Small brushed motors drive the wheels and the brush roller of a floor robot. Each needs a first gear on its plain shaft, and one part should serve all three. That makes 180,000 a year.

- Shaft: 2.3 mm, smooth, no flat. Free from 2.0 mm in front of the motor's mounting face to at least 8.0.
- Mating gears: module 0.5, 20° pressure angle, profile shift −0.3, teeth from 2.7 to 6.4 in front of that face. Two have 28 teeth at 10.5 mm centres, one has 38 teeth at 13 mm.
- The motor goes in with the gear already fitted, through a 10.1 mm hole.
- Up to 9,500 rpm. Up to 0.04 N m when the roller jams.
- Greased, and warmed by the motor's shaft.

Both centre distances call for 14 teeth. The mating gears are shifted by −0.3, so this one takes +0.3, which also keeps so few teeth from being undercut (they need at least +0.18).

Brass C360 turns and hobs cleanly and bonds well. Acetal would mould easily, but adhesive hardly holds on it, and the shaft has no flat to drive by.

The bore is 2.33, which leaves a thin film for retaining compound. At 0.04 N m the bond carries 35 N over about 31 mm², or 1.1 MPa, far below what such compounds hold. Between bore and tooth root 1.9 mm of metal remains.

The gear is 4.5 long, so it covers the 3.7 wide mating teeth with some to spare at both ends. The tips measure 8.3 across and pass the 10.1 hole. One end has 0.2 chamfers at bore and tips, so it starts easily on the shaft.

The model, in CadQuery:

```python
"""Pinion. z = 0 is its chamfered end, which faces the motor and sits 2.4 in front of the motor's mounting face."""

import math
import cadquery as cq

PINION, PINION_L, PINION_BORE, PINION_EDGE = (0.5, 14, 0.3), 4.5, 2.33, 0.2  # bonded to the motor's shaft with retaining compound
BACKLASH = 0.05


def sin(a):
    return math.sin(math.radians(a))


def cos(a):
    return math.cos(math.radians(a))


def tan(a):
    return math.tan(math.radians(a))


def polar(r, a):
    return r * cos(a), r * sin(a)


def teeth(module, count, shift):
    """Involute spur teeth of 20 degrees; a tooth points to +x."""
    pitch = module * count / 2
    base, tip, root = pitch * cos(20), pitch + module * (1 + shift), pitch - module * (1.25 - shift)

    def involute(r):
        t = math.acos(min(base / r, 1))
        return math.degrees(math.tan(t) - t)

    def half(r):
        thickness = module * (math.pi / 2 + 2 * shift * tan(20)) - BACKLASH
        return math.degrees(thickness / (2 * pitch)) + involute(pitch) - involute(r)

    flank, step = [base, 0.6 * base + 0.4 * tip, tip], 360 / count
    profile = cq.Workplane("XY")
    for k in range(count):
        a = k * step
        up, down = [polar(r, a - half(r)) for r in flank], [polar(r, a + half(r)) for r in flank[::-1]]
        feet = polar(root, a - half(base)), polar(root, a + half(base))
        profile = profile.lineTo(*feet[0]) if k else profile.moveTo(*feet[0])
        profile = (
            profile.lineTo(*up[0])
            .threePointArc(up[1], up[2])
            .lineTo(*down[0])
            .threePointArc(down[1], down[2])
            .lineTo(*feet[1])
        )
    return profile.close()


bore, tip = PINION_BORE / 2, PINION[0] * (PINION[1] / 2 + 1 + PINION[2])
blank = (
    cq.Workplane("XZ")
    .polyline([
        (bore + PINION_EDGE, 0),
        (tip - PINION_EDGE, 0),
        (tip + 0.1, PINION_EDGE + 0.1),
        (tip + 0.1, PINION_L),
        (bore, PINION_L),
        (bore, PINION_EDGE),
    ])
    .close()
    .revolve(360, (0, 0, 0), (0, 1, 0))
)
pinion = blank.intersect(teeth(*PINION).extrude(PINION_L))

result = pinion
```
